The face of a robotic mower covers its stereo camera and carries the camera's bezel. Datum: front face of the upright wall behind it, on the centreline; x forward, y sideways, z from the ground.

- Wall: two 4.4 mm holes at y = ±54, z = 186, with screws from behind.
- Bezel: glued on a flat at x = 39.3. Its outline has corners at y = ±42, z = 176; ±58, 203; ±47, 226.
- Camera: body within y = ±47, z = 196 to 219, up to x = 32.3. Its lenses, and a lamp at z = 182 to 192, y = ±34, pass through the face.
- Below z = 161 a charging mouth stays open.
- The top cover's underside is at z = 233 in the middle.
- A bumper ahead meets walls first; here there are only twigs, sun and water jets.
- 20,000 a year.

With no collision load, what matters is a flat, stable face for the bezel. I mould the housing in black polycarbonate, 2.5 mm thick, and draw it forward so that the face is free of parting lines.

The opening follows the bezel's outline 5 mm further in. That leaves a glue land 5 mm wide all round, and still clears camera and lamp.

The foot is at z = 161.3, just above the charging mouth. The sides stand 72 to 74 mm from the centre, and the rear edge is trimmed along a line that steps back towards the top.

Two bosses, about 37 mm long, run from the face to the wall. Screws from behind leave the front clean. Their walls are 2.9 mm thick at the roots, so sink marks could show beside the bezel. What counts is the largest ball that fits into the plastic there. With cores that end 4 mm behind the front of the 2.5 mm face it measures 4.2 mm, and with cores level with the back of the face still 3.3 mm. So each root stands in a round recess, 12.4 mm across and 0.75 mm deep, in the back of the face, and the cores run 37.5 mm deep, to the recess's floor. That brings the ball down to 2.9 mm. It is still 0.4 mm more than the face, so the front gets a fine spark-eroded texture, VDI 3400 Ref. 27, to hide what remains. The inside corners behind the face are rounded by 1.25 mm.

The model, in build123d:

```python
"""Nose housing. X runs forward from the rear axle: the brief's x = 0 lies at X = 459.7. Y and Z are as in the brief."""

from math import acos, cos, radians, tan
from build123d import *
from build123d.topology import topo_explore_connected_faces

WALL = 3
SKIN = 2.5
SKIN_COVE = SKIN / 2
PILOT = {2.9: 2.3, 3.9: 3.1, 4.8: 3.8}  # cored holes for thread-forming screws
BOSS = {2.9: 6, 3.9: 7.6, 4.8: 9}
CHIN_PLAN = [(456, 66, 2), (492, 66, 16)]
CHIN_Z = 132
CHIN_PARTING = 163.5
NOSE_X, NOSE_Y, NOSE_FOOT = 499, 72.5, 161.3
BEZEL = [(42, 176, 8), (58, 203, 10), (47, 226, 8)]
HOUSING_SCREWS = [(54, 186), (-54, 186)]
RECESS_D, RECESS = 12.4, 0.75  # round recess in the back of the face at each boss, against sink marks: diameter and depth
FORE = (1, 0, 0)
CUT = Mode.SUBTRACT


def slope(angle):
    return tan(radians(angle))


def point(axis, u, v, h):
    return Vector({"z": (u, v, h), "y": (u, h, v), "x": (h, u, v)}[axis])


def both(half):
    """An outline that is symmetric about v = 0."""
    return half + [(u, -v, *r) for u, v, *r in half[::-1] if v]


def across(half):
    """An outline that is symmetric about u = 0."""
    return half + [(-u, v, *r) for u, v, *r in half[::-1] if u]


def moved_corners(outline, inset):
    """For each corner, moved inward by inset: its tip, its radius, and the ways in, out and to its centre."""
    spots = [Vector(c[0], c[1]) for c in outline]
    turn = 1 if sum(a.cross(b).Z for a, b in zip(spots, spots[1:] + spots[:1])) > 0 else -1
    for k, corner in enumerate(outline):
        a, b = (spots[k] - spots[k - 1]).normalized(), (spots[(k + 1) % len(spots)] - spots[k]).normalized()
        inward = Vector(-a.Y - b.Y, a.X + b.X) * turn / (1 + a.dot(b))
        convex = 1 if a.cross(b).Z * turn > 0 else -1
        yield spots[k] + inward * inset, max(corner[2] - convex * inset, 0.4) if corner[2:] and corner[2] else 0, a, b, inward.normalized() * convex


def ring(outline, h, axis="z", inset=0):
    """The outline as a wire of lines and arcs at height h, moved inward by inset."""
    bends = []
    for tip, radius, a, b, to_centre in moved_corners(outline, inset):
        half = acos(a.dot(b)) / 2
        crest = tip + to_centre * radius * (1 / cos(half) - 1)
        bends.append([point(axis, p.X, p.Y, h) for p in ((tip - a * radius * tan(half), crest, tip + b * radius * tan(half)) if radius else (tip,))])
    edges = []
    for bend, after in zip(bends, bends[1:] + bends[:1]):
        edges += [Edge.make_three_point_arc(*bend)] if len(bend) > 1 else []
        edges.append(Edge.make_line(bend[-1], after[0]))
    return Wire(edges)


def prism(outline, start, end, draft=0, axis="z", inset=0):
    """The outline extruded from start to end, narrowing by the draft."""
    way = point(axis, 0, 0, end - start)
    solid = Solid.extrude(Face(ring(outline, start, axis, inset)), way)
    if not draft:
        return solid
    sides = [face for face in solid.faces() if abs(face.normal_at().dot(way.normalized())) < 0.5]
    return solid.draft(sides, Plane(point(axis, 0, 0, start), z_dir=way), draft)


def rod(at, way, length, d, draft=0):
    """A round pin of diameter d at its start, narrowing by the draft (or widening, if that is negative)."""
    plane = Plane(at, z_dir=way)
    return Solid.make_cone(d / 2, d / 2 - length * slope(draft), length, plane) if draft else Solid.make_cylinder(d / 2, length, plane)


def normals(part, edge):
    return [Face(face).normal_at(edge @ 0.4) for face in topo_explore_connected_faces(edge, part)]


def corners_of(part, edges):
    """Those of the edges along which two faces meet in a corner."""
    return edges.filter_by(lambda edge: len(ways := normals(part, edge)) == 2 and ways[0].get_angle(ways[1]) > 20)


def inside_corners(part, edges):
    def hollow(edge):
        a, b = normals(part, edge)
        return part.is_inside(edge @ 0.4 + (a - b).normalized() * 0.05)

    return corners_of(part, edges).filter_by(hollow)


def housing_body(inset):
    plan = prism(both([(430, NOSE_Y + 3), (NOSE_X, NOSE_Y - 0.5, 14)]), 150, 240, inset=inset)
    front = prism(across([(90, NOSE_FOOT - 0.7), (90, 207), (60, 227.5, 30), (0, 232.5, 300)]), 440, NOSE_X + 5, 0.7, "x", inset)
    return plan.intersect(front).solid()


def chin_x(z, inset=0):
    """The rear face of the nose frame's upright wall, or with inset its front face."""
    x = CHIN_PLAN[0][0]
    return x + 4.2 - (z - CHIN_Z - WALL) * slope(0.6) if inset else x + abs(z - CHIN_PARTING) * slope(0.7)


def housing_back():
    """All that lies behind its edge."""
    return prism([(488, 130), (488, 150), (487, 172, 20), (476, 202, 14), (453, 213), (453, 220), (461, 222), (461, 260), (420, 260), (420, 130)], -100, 100, axis="y")


with BuildPart() as housing:
    add(housing_body(0))  # its front is textured, VDI 3400 Ref. 27
    add(housing_body(SKIN), mode=CUT)
    fillet(inside_corners(housing.part, housing.edges().filter_by_position(Axis.X, NOSE_X - SKIN - 0.1, NOSE_X)), SKIN_COVE)
    add(housing_back(), mode=CUT)
    add(prism(across(BEZEL), NOSE_X - 5, NOSE_X + 5, axis="x", inset=5), mode=CUT)
    for y, z in HOUSING_SCREWS:
        seat = chin_x(z, 1) + 0.04
        add(rod((NOSE_X - SKIN - 1, y, z), FORE, 1 + RECESS, RECESS_D), mode=CUT)
        add(rod((seat, y, z), FORE, NOSE_X - 1.5 - seat, BOSS[3.9], -0.55))
        add(rod((seat, y, z), FORE, NOSE_X - SKIN + RECESS - seat, PILOT[3.9] + 0.15, 0.52), mode=CUT)  # down to the recess's floor

result = housing.part
```
